An animatronic neck nods 12° each way on a horizontal shaft, up to 300 shows a day. Design the shaft.

Distances are from the neck's middle plane. The neck's steel hub has a 25 mm bore and reaches 56 mm to each side. An 8 mm spring pin crosses hub and shaft 42 mm to one side. Two bearings with 25 mm bores are centred at 80 mm; their inner rings cover 65.7 to 99.8 mm, and each grips the shaft with two M6 grub screws.

The neck is set between the bearings first, and the shaft then slides in from the side through everything. Weight, springs and drive load the hub with 2 kN at most. Damp outdoor air reaches the place, and nobody will oil it. 24 a year.

Since the shaft is pushed through both bearings and the hub, it has one diameter and no shoulders. I set it at 24.96 mm, which leaves 0.04 mm in the 25 mm bores. A chamfer of 0.8 mm leads in at each end.

Strength does not decide the size. Half of 2 kN acts 24 mm from the hub's end: 24 N·m / 1.53 cm³ = 16 MPa, and at most about 31 MPa on the section that the pin's hole leaves. The hole's edge roughly doubles that, to 60 to 70 MPa: about a third of the 200 MPa that even soft 420 bears in endless bending.

The length is 208 mm, so about 4 mm shows beyond each bearing ring, and the grub screws press on full diameter. One 8 mm cross hole lies 146 mm from one end, 42 mm off the middle. The pin makes shaft and hub turn together.

Stainless steel 420 resists the damp without a coating that would spoil the fit. The shaft is turned and ground from bright bar.

The part in CadQuery (millimetres):

```python
"""Neck shaft. It stands on z = 0 by one end; the neck's middle plane is at z = 104."""

import cadquery as cq

SHAFT_PLAY = 0.04
SHAFT_CHAMFER = 0.8

# square bar, reamed for its shaft after welding and pinned across it along y
LARGE_HUB_LENGTH = 112
LARGE_HUB_PIN = 8
LARGE_HUB_PIN_Z = 98

NECK_SHAFT_D = 25
NECK_SHAFT_LENGTH = 208

pin_z = NECK_SHAFT_LENGTH / 2 - LARGE_HUB_LENGTH / 2 + LARGE_HUB_PIN_Z

piece = (
    cq.Workplane("XY")
    .circle((NECK_SHAFT_D - SHAFT_PLAY) / 2)
    .extrude(NECK_SHAFT_LENGTH)
    .edges("%CIRCLE")
    .chamfer(SHAFT_CHAMFER)
)
pin_hole = (
    cq.Workplane("XZ", origin=(0, 0, pin_z))
    .circle(LARGE_HUB_PIN / 2)
    .extrude(NECK_SHAFT_D, both=True)
)

result = piece.cut(pin_hole)
```
